- Front end of a stepper motor: bolts it to the machine, holds the front bearing and centres the stator. 20,000 a year.
- Datum: flange face and shaft axis; depths run into the motor.
- Machine: 60 mm H8 bore, four M6 screws on a 70 mm square, flange 85 mm square.
- Stator: end face at 15 mm, bore 49 H6, air gap to the rotor only 0.1 mm. Outline 85 mm square, corners relieved from (42.5, 26.6) to (29.4, 29.4).
- End winding: a ring between 51 and 77 mm diameter, reaching forward to 5.5 mm.
- Bearing 35 × 11 mm, front face at 3 mm. Its outer ring must slide; its inner ring is 21.4 mm across.
- Four M4 tie screws on 45 × 75 mm, heads 7 × 3 mm, below the flange face.
- A 3 mm spring pin at (37.5, 22) stands 6 mm out of the stator and brings earth.
- The 12 mm shaft passes to IP41.
- Loads: 262 N forward through the bearing, 280 N sideways, 4.52 N m.

The 0.1 mm air gap rules this part. The 48.99 mm spigot that enters the stator's bore and the 35.01 mm bearing seat are both cut from the inside, so one chucking turns them on one axis. The flange face and the 59.98 mm collar are turned from the other side.

At 20,000 a year I die cast it in A380. The outer walls draft by 1.5 degrees both ways from a parting line 9 mm behind the face, and the recess round the hub is cast. It ends 4 mm behind the flange face, which leaves 1.5 mm to the winding.

The seat's shoulder at 3 mm takes the forward load. Inside it a 27 mm relief keeps the inner ring free. A 12.5 mm hole leaves 0.25 mm round the shaft, enough for IP41 without a rubbing seal. The tie screws' counterbores are 3.5 mm deep, so the heads lie 0.5 mm below the face. The spring pin gets a bare hole 7.5 mm deep, which also earths the shield.

The model, in FreeCAD:

```python
"""Front shield."""

import math
import FreeCAD as App
import Part
from FreeCAD import Vector

BODY = 85
RELIEF_START = 26.6  # where a relief leaves the flat side
RELIEF_ROOT = 29.4
EAR_R = 4.5
RELIEF_R = 6
DRAFT_FLANGE = 1.5  # the front shield's outer walls
DRAFT_IN = 3  # the collar's wall as it is cast
STOCK = 0.5  # left on the castings where they are machined
STACK_FRONT = 15
FLANGE_T = 10
FLANGE_R = 8.2
MOUNT_PITCH = 70
MOUNT_D = 6.5
COLLAR_D = 59.98
COLLAR_H = 2
COLLAR_RECESS = (47, 1.5)  # the cast centre inside the collar
FLANGE_BLEND = 0.8
EDGE_BREAK = 0.3  # on the cut edges of the flange face
TIE_PITCH = (45, 75)
TIE_HOLE_D = 4.5
TIE_SINK_D = 7.6
TIE_SINK = 3.5
SHIELD_SIDE = 2.6  # the wall outside the recess, before draft
TIE_BOSS_R = 4.4
SHIELD_WALL = 4
HUB_D = 50
SPIGOT_H = 1.5  # centres a shield in the stator's bore
SPIGOT_PLAY = 0.01
SPIGOT_RELIEF = 0.3  # keeps the hub off the stator's teeth
SHAFT_HOLE_D = 12.5  # passes the 12 mm shaft to IP41
RACE_RELIEF_D = 27  # clears the inner ring
RACE_RELIEF = 1
BOND_AT = (37.5, 22)  # a spring pin earths the stack to each shield, and clocks it
BOND_PIN = (3, 20)
BOND_HOLE = 7.5  # depth in a shield
BOND_PAD_R = 3.3
TAP_LEAD = 0.3  # chamfer at the mouth of the spring pin's hole
LEAD_IN = 0.5  # chamfer on the collar, spigot, seat and mounting holes
SEAT_D = 35.01
FRONT_BEARING_Z = 3
BORE_D = 49
SPIGOT_D = BORE_D - SPIGOT_PLAY


def turned(point, angle):
    """A point of the XY plane, turned about the axis."""
    c, s = math.cos(math.radians(angle)), math.sin(math.radians(angle))
    return point[0] * c - point[1] * s, point[0] * s + point[1] * c


def lean(depth, angle):
    return depth * math.tan(math.radians(angle))


def grid(pitch_x, pitch_y):
    """Four points round the axis."""
    return [(x, y) for x in (-pitch_x / 2, pitch_x / 2) for y in (-pitch_y / 2, pitch_y / 2)]


def body_corners():
    """The body's section as corners (x, y, radius), counter-clockwise."""
    quarter = [((BODY / 2, RELIEF_START), EAR_R), ((RELIEF_ROOT, RELIEF_ROOT), RELIEF_R), ((RELIEF_START, BODY / 2), EAR_R)]
    return [(*turned(point, 90 * k), r) for k in range(4) for point, r in quarter]


def rounded_polygon(points, z, inset=0):
    """A wire at height z through counter-clockwise corners (x, y, radius), moved inwards by inset."""
    arcs = []
    for i, (x, y, r) in enumerate(points):
        corner = Vector(x, y, z)
        before = Vector(*points[i - 1][:2], z)
        after = Vector(*points[(i + 1) % len(points)][:2], z)
        u = (corner - before).normalize()
        v = (after - corner).normalize()
        side = 1 if u.cross(v).z > 0 else -1  # -1 at a hollow corner
        n_u, n_v = Vector(-u.y, u.x, 0), Vector(-v.y, v.x, 0)
        centre = corner - u * (r * math.tan(u.getAngle(v) / 2)) + n_u * (side * r)
        radius = r - side * inset
        arcs.append([centre - n * (side * radius) for n in (n_u, (n_u + n_v).normalize(), n_v)])
    edges = []
    for i, arc in enumerate(arcs):
        edges.append(Part.Arc(*arc).toShape())
        edges.append(Part.LineSegment(arc[2], arcs[(i + 1) % len(arcs)][0]).toShape())
    return Part.Wire(edges)


def tapered(points, z, height, angle):
    """A solid from a rounded polygon at z, narrowing over height."""
    start = rounded_polygon(points, z)
    end = rounded_polygon(points, z + height, lean(abs(height), angle))
    return Part.makeLoft([start, end], True, True)


def cast_room(wall, screws, boss, pad=None):
    """The inside of a casting: the body's section less a wall, and less a boss at each of four screws. pad: the inner corner of a pad in each side ear."""
    slope = math.atan2(RELIEF_ROOT - RELIEF_START, BODY / 2 - RELIEF_ROOT)
    flat, root = BODY / 2 - wall, RELIEF_ROOT - wall / (math.cos(slope) + math.sin(slope))
    x, y = screws[0] / 2 - boss, screws[1] / 2 - boss

    def flank(along):
        return root - (along - root) * math.tan(slope)

    ear = [(flat, pad[1], 1.7), (*pad, 2.3), (pad[0], flank(pad[0]), 1.7)] if pad else [(flat, flank(flat), 2.5)]
    quarter = [*ear, (root, root, RELIEF_R + 1), (flank(y), y, 1.8), (x, y, boss - 1), (x, flat, 1.7)]
    half = quarter + [(-x, y, r) for x, y, r in reversed(quarter)]
    return half + [(-x, -y, r) for x, y, r in half]


def half_section(points):
    """A half section through (radius, z), revolved about Z."""
    corners = [Vector(r, 0, z) for r, z in points]
    face = Part.Face(Part.makePolygon(corners + corners[:1]))
    return face.revolve(Vector(0, 0, 0), Vector(0, 0, 1), 360)


def bond_hole():
    """The bare hole for a spring pin, down from z = 0."""
    r = BOND_PIN[0] / 2
    return half_section([(0, 0), (0, -BOND_HOLE - lean(r, 20)), (r, -BOND_HOLE), (r, -TAP_LEAD), (r + TAP_LEAD, 0)])


def coil_room(depth):
    """The recess round a shield's hub, from its stator face at z = 0 up to its floor."""
    start = SPIGOT_H + STOCK
    room = tapered(cast_room(SHIELD_SIDE, TIE_PITCH, TIE_BOSS_R, [v - BOND_PAD_R for v in BOND_AT]), -start, start + depth, 2)
    room = room.cut(Part.makeCone(HUB_D / 2, HUB_D / 2 + lean(start + depth, 2), start + depth, Vector(0, 0, -start)))
    return room.makeFillet(0.8, [e for e in room.Edges if e.CenterOfMass.z > depth - 0.01])


def spigot_cut():
    """What the lathe takes off a shield's stator face, which lies at z = 0 with the spigot below it."""
    r = SPIGOT_D / 2
    return half_section([(0, -3), (BODY, -3), (BODY, 0), (HUB_D / 2 + 2, 0), (HUB_D / 2 + 2, SPIGOT_RELIEF), (r, SPIGOT_RELIEF), (r, LEAD_IN - SPIGOT_H), (r - LEAD_IN, -SPIGOT_H), (0, -SPIGOT_H)])


def seat_cut(depth):
    """A shield's bearing seat, from the spigot's face up to its shoulder."""
    r = SEAT_D / 2
    return half_section([(0, -SPIGOT_H), (r + LEAD_IN, -SPIGOT_H), (r, LEAD_IN - SPIGOT_H), (r, depth), (0, depth)])


def seat_core(depth):
    """The same seat as it is cast, with the recess that clears the inner ring."""
    mouth, floor, relief = SEAT_D / 2 - 0.3, depth - STOCK, RACE_RELIEF_D / 2
    return half_section([(0, -3), (mouth, -3), (mouth - lean(floor + 3, 1.5), floor - STOCK), (mouth - lean(floor + 3, 1.5) - STOCK, floor), (relief + STOCK, floor), (relief - 1, depth + RACE_RELIEF), (0, depth + RACE_RELIEF)])


FRONT_INSIDE = App.Placement(Vector(0, 0, STACK_FRONT), App.Rotation(Vector(1, 0, 0), 180)).toMatrix()  # the front shield's stator face, looking into the shield
FRONT_SEAT = STACK_FRONT - FRONT_BEARING_Z
FLANGE_PARTING = FLANGE_T - 1


def front_shield_casting():
    flange = [(*turned((BODY / 2, BODY / 2), 90 * k), FLANGE_R) for k in range(4)]
    casting = tapered(flange, FLANGE_PARTING, -FLANGE_PARTING - STOCK, DRAFT_FLANGE)
    casting = casting.fuse(tapered(flange, FLANGE_PARTING, FLANGE_T - FLANGE_PARTING, DRAFT_FLANGE)).removeSplitter()
    casting = casting.makeFillet(FLANGE_BLEND, [e for e in casting.Edges if e.CenterOfMass.z > FLANGE_T - 0.01])
    casting = casting.fuse(tapered(body_corners(), FLANGE_PARTING, STACK_FRONT - FLANGE_PARTING + STOCK, DRAFT_FLANGE)).removeSplitter()

    base = Vector(0, 0, -COLLAR_H)
    casting = casting.fuse(Part.makeCone(COLLAR_D / 2 + STOCK, COLLAR_D / 2 + STOCK + lean(COLLAR_H, DRAFT_IN), COLLAR_H, base)).removeSplitter()
    casting = casting.cut(Part.makeCone(COLLAR_RECESS[0] / 2, COLLAR_RECESS[0] / 2 - lean(COLLAR_RECESS[1], 15), COLLAR_RECESS[1], base)).removeSplitter()
    floor = Vector(0, 0, COLLAR_RECESS[1] - COLLAR_H)
    casting = casting.makeFillet(0.8, [e for e in casting.Edges if (e.CenterOfMass - floor).Length < 0.01 and e.Length < math.pi * COLLAR_RECESS[0]])

    casting = casting.fuse(Part.makeCylinder(HUB_D / 2 + 1, SPIGOT_H + STOCK, Vector(0, 0, STACK_FRONT))).removeSplitter()
    casting = casting.cut(coil_room(STACK_FRONT - SHIELD_WALL).transformed(FRONT_INSIDE))
    casting = casting.cut(seat_core(FRONT_SEAT).transformed(FRONT_INSIDE))
    for x, y in grid(MOUNT_PITCH, MOUNT_PITCH):
        casting = casting.cut(Part.makeCone(MOUNT_D / 2 - 0.2, MOUNT_D / 2 - 0.45, FLANGE_T + STOCK, Vector(x, y, -STOCK)))
    for x, y in grid(*TIE_PITCH):
        casting = casting.cut(Part.makeCone(TIE_SINK_D / 2 - 0.3, TIE_SINK_D / 2 - 0.5, TIE_SINK, Vector(x, y, -STOCK)))
        casting = casting.cut(Part.makeCone(TIE_HOLE_D / 2 - 0.55, TIE_HOLE_D / 2 - 0.25, STACK_FRONT - TIE_SINK + 2 * STOCK, Vector(x, y, TIE_SINK - STOCK)))
    return casting.removeSplitter()


collar = COLLAR_D / 2
shield = front_shield_casting()
# Flange face and collar 60 h8
shield = shield.cut(half_section([(collar - LEAD_IN, -COLLAR_H), (BODY, -COLLAR_H), (BODY, 0), (collar, 0), (collar, LEAD_IN - COLLAR_H)])).removeSplitter()
flange_face = [f for f in shield.Faces if abs(f.BoundBox.ZMin) < 0.01 and abs(f.BoundBox.ZMax) < 0.01][0]
shield = shield.makeChamfer(EDGE_BREAK, flange_face.OuterWire.Edges)
shield = shield.cut(spigot_cut().transformed(FRONT_INSIDE))
shield = shield.cut(seat_cut(FRONT_SEAT).transformed(FRONT_INSIDE))

through = STACK_FRONT + STOCK
recess_floor = Vector(0, 0, COLLAR_RECESS[1] - COLLAR_H)
shield = shield.cut(Part.makeCylinder(SHAFT_HOLE_D / 2, through, recess_floor))
shield = shield.cut(Part.makeCone(SHAFT_HOLE_D / 2 + EDGE_BREAK, SHAFT_HOLE_D / 2, EDGE_BREAK, recess_floor))
for x, y in grid(MOUNT_PITCH, MOUNT_PITCH):
    shield = shield.cut(Part.makeCylinder(MOUNT_D / 2, through, Vector(x, y, 0)))
    shield = shield.cut(Part.makeCone(MOUNT_D / 2 + LEAD_IN, MOUNT_D / 2, LEAD_IN, Vector(x, y, 0)))
for x, y in grid(*TIE_PITCH):
    shield = shield.cut(Part.makeCylinder(TIE_HOLE_D / 2, through, Vector(x, y, 0)))
    shield = shield.cut(Part.makeCylinder(TIE_SINK_D / 2, TIE_SINK, Vector(x, y, 0)))
    shield = shield.cut(Part.makeCone(TIE_SINK_D / 2 + EDGE_BREAK, TIE_SINK_D / 2, EDGE_BREAK, Vector(x, y, 0)))
shield = shield.cut(bond_hole().translated(Vector(*BOND_AT, STACK_FRONT)))

result = shield.removeSplitter()
Part.show(result)
```
